- Holds a spray nozzle below a drone's arm and guides its hose.
- Above: a clamp bored 20.8 grips the top 11 mm.
- Below: the nozzle has a male M16 × 1.5 thread, 16 long, with a 12 mm tail that reaches 19 in. Its skirt slips over the outside of the tube for 12 mm and is bored 20.9.
- An 8 mm hose passes through to the nozzle and must not chafe.
- The nozzle's tip hangs 103 below the tube and must keep 150 above the ground in a hard landing. The tube's top is then 337 above it.
- Load: a nozzle of 74 g, with engine vibration; crop chemicals.
- 360 a year.

Clamp and skirt both fit a stock tube of 20.64. The nozzle's thread then sets the wall: a tube with a 1.5 wall has a bore of 17.6, too wide for M16. With a 3.3 wall the bore is 14.0. It is opened to 14.5 and tapped, so the tube needs no separate threaded end.

About 2.3 mm of metal stays outside the thread, plenty for a 74 g nozzle. The thread runs 19 deep, enough for the nozzle's stud and tail, and the drilled hole goes a little deeper for the tap.

The ground clearance would allow 84 mm of length. The tube is 58: 11 in the clamp, 12 under the skirt, and 35 bare to hold while the nozzle is screwed in.

The hose has 3 mm of room all round. The tube is sawn, tapped in a jig, deburred and tumbled, so no sharp edge meets the hose, then anodised.

The part in FreeCAD (millimetres):

```python
"""Lower drop tube."""

from math import radians, tan
import FreeCAD as App
import Part
from FreeCAD import Vector

TUBE_D = 20.637
NOZZLE_TUBE_WALL = 3.3  # the tube that is tapped for a nozzle
NOZZLE_THREAD = 16
NOZZLE_THREAD_L = 16
FINE_PITCH = 1.5
LOWER_DROP_L = 58


def drill(shape, d, depth, tap, tap_depth):
    """Cuts the hole with its drill's point; a thread is drawn at its major diameter."""
    r, point = d / 2, d / 2 / tan(radians(59))
    shape = shape.cut(Part.makeCylinder(r, depth))
    shape = shape.cut(Part.makeCone(r, 0, point, Vector(0, 0, depth)))
    return shape.cut(Part.makeCylinder(tap / 2, tap_depth))


def tube_piece(length, wall, d=TUBE_D):
    return Part.makeCylinder(d / 2, length).cut(Part.makeCylinder(d / 2 - wall, length))


tube = tube_piece(LOWER_DROP_L, NOZZLE_TUBE_WALL)
result = drill(tube, NOZZLE_THREAD - FINE_PITCH, NOZZLE_THREAD_L + 7, NOZZLE_THREAD, NOZZLE_THREAD_L + 3).removeSplitter()
Part.show(result)
```
